Each arm of a six-rotor drone has a fixed inner length between the hub and a folding hinge. This part is that length.

All distances run from its hub end:

- The hub's socket has a 35.2 mm bore and holds the first 58 mm. An M3 set screw enters it from below at 6 mm.
- The hinge's socket, also 35.2 mm, starts at 180 mm and has its end stop at 235 mm. Two M3 screws enter from above at 198 and 226 mm.
- Both sockets are bonded.
- A power lead with a plug of 16 x 8 mm is pulled through.
- The rotor lifts up to 141 N, 699 mm from the hub end, and its drive torque bends the arm sideways with up to 6 N m.
- Used outdoors. 600 a year, at a low price.

Bending decides this piece. At the hub socket's mouth the lever is 699 - 58 = 641 mm, so the moment is 141 x 0.641 = 90 N m.

A 35 mm tube fills the sockets with 0.2 mm left for adhesive. With a 1 mm wall its section modulus is 883 mm³ and the stress 102 MPa, about a fifth of what 7075-T6 bears. It weighs 70 g. Carbon would be lighter, but aluminium tube costs less, and a saw and a drill shape it. It is then anodised, because bare 7075 corrodes outdoors.

The length is 235 mm, from stop to stop. The 33 mm bore passes the plug easily. The three screw holes are 3.2 mm and go through one wall only. All of them lie inside the sockets, away from the most stressed section.

CAD program (build123d, mm):

```python
"""Inner tube."""

import math
from build123d import *

BOLT_HOLE, PIN_HOLE = 4.2, 3.2  # close holes for M4 and M3 screws in shear
ARM_Z = 560
HUB_GAP, PLATE_T = 44, 2
DECK_Z = ARM_Z - HUB_GAP / 2
BELLY_Z = DECK_Z - PLATE_T
ROOT_PIN_X = 210
TUBE_D, TUBE_WALL = 35, 1
TUBE_SEAT = 204
PIVOT_R = 438
SLEEVE_SEAT = 1
SLEEVE_SCREWS = (-36, -8)
RING_TO = 77
SPIGOT_SCREW_X = 104
ROTOR_X = 465
POD_POCKET_X = -23
POD_PIN_X = -42
SKID_Z = 17.5
SKID_L = 570
LEG_LEAN = 21
LEG_D = 20
BRACE_D = 16
LEAN_COS = math.cos(math.radians(LEG_LEAN))
LEG_TOP = (BELLY_Z - SKID_Z) / LEAN_COS
SOCKET_L = 58
SOCKET_DEEP = 38
SOCKET_BOLT = 15
TEE_D = 26
TEE_BOLT = 33
LEG_L = round(LEG_TOP - SOCKET_L + SOCKET_DEEP - TEE_D / 2, 1)
BRACE_LS = (417, 330)
X, Y, Z = Vector(1, 0, 0), Vector(0, 1, 0), Vector(0, 0, 1)
ON_BASE = (Align.CENTER, Align.CENTER, Align.MIN)


def facing(point, way):
    """A place whose z axis points that way."""
    return Plane(origin=point, z_dir=way).location


def rod(d, start, way, length, mode=Mode.ADD):
    with Locations(facing(start, way)):
        Cylinder(d / 2, length, align=ON_BASE, mode=mode)


def hole(d, mouth, way, depth):
    rod(d, mouth, way, depth, Mode.SUBTRACT)


TUBES = {
    "Inner tube": (TUBE_D, PIVOT_R + SLEEVE_SEAT - TUBE_SEAT, [(ROOT_PIN_X - TUBE_SEAT, -Z, PIN_HOLE, False)] + [(PIVOT_R + x - TUBE_SEAT, Z, PIN_HOLE, False) for x in SLEEVE_SCREWS]),
    "Outer tube": (TUBE_D, ROTOR_X + POD_POCKET_X - RING_TO, [(SPIGOT_SCREW_X - RING_TO, -Z, PIN_HOLE, False), (ROTOR_X + POD_PIN_X - RING_TO, -Z, PIN_HOLE, False)]),
    "Leg": (LEG_D, LEG_L, [(TEE_BOLT - TEE_D / 2, Y, BOLT_HOLE, True), (LEG_L - SOCKET_DEEP + SOCKET_BOLT, Y, BOLT_HOLE, True)]),
    "Skid": (LEG_D, SKID_L, []),
    "Lower brace": (BRACE_D, BRACE_LS[0], []),
    "Upper brace": (BRACE_D, BRACE_LS[1], []),
}
name = "Inner tube"

d, length, holes = TUBES[name]
with BuildPart() as part:
    with BuildSketch(Plane.YZ):
        Circle(d / 2)
        Circle(d / 2 - TUBE_WALL, mode=Mode.SUBTRACT)
    extrude(amount=length)
    for x, side, size, through in holes:
        hole(size, X * x + side * d / 2, -side, d if through else d / 2)

result = part.part
```
